Carries the lining of a spring-applied holding brake and turns with the motor's rotor.
- Bolted to the rotor hub by four M2.5 button screws on 34.6 mm, from 45°, put in from the lining's side; centred on a 28.37 mm nose; backed by a flat seat 40.5 mm across.
- Lining: a phenolic ring, 42 to 52 mm in diameter and 1 mm thick, fixed to the rear face.
- A flat armature presses on the lining with 114 N. Friction is 0.4, so the torque is 1.07 N m.
- The air gap is only 0.2 mm, so the disc must stay flat under that force.
- Up to 2,000 rpm when released.
- 1,500 a year.

The disc only has to be flat, stiff and easy to bond to. Mild steel sheet, laser-cut and tumbled, does that without turning. A black phosphate coat gives the lining's adhesive its hold.

The outside is 52 mm, equal to the lining. The lining stands 23.5 − 20.25 = 3.25 mm beyond the edge of the seat at its mean radius. There 114 N is 0.77 N per millimetre of circumference. In 1.52 mm sheet this bends the rim by 0.77 × 3.25³ / (3 × 206,000 × 1.52³ / 12) = 0.00015 mm, which is nothing beside a 0.2 mm gap.

The bore is 28.6 mm, a loose slide on the hub's nose. Four 2.9 mm holes pass the screws, whose heads lie inside the lining's 42 mm bore.

The model, in CadQuery:

```python
"""Friction disc."""

import cadquery as cq

CLEAR = {2.5: 2.9, 3: 3.4}
NOSE_D = 28.4
DISC_T = 1.52
DISC_D = 52
DISC_BORE_D = NOSE_D + 0.2

result = (
    cq.Workplane("XY")
    .circle(DISC_D / 2)
    .circle(DISC_BORE_D / 2)
    .extrude(DISC_T)
    .faces(">Z")
    .workplane(origin=(0, 0, DISC_T))
    .polarArray(34.6 / 2, 45, 360, 4)
    .hole(CLEAR[2.5])
)
```
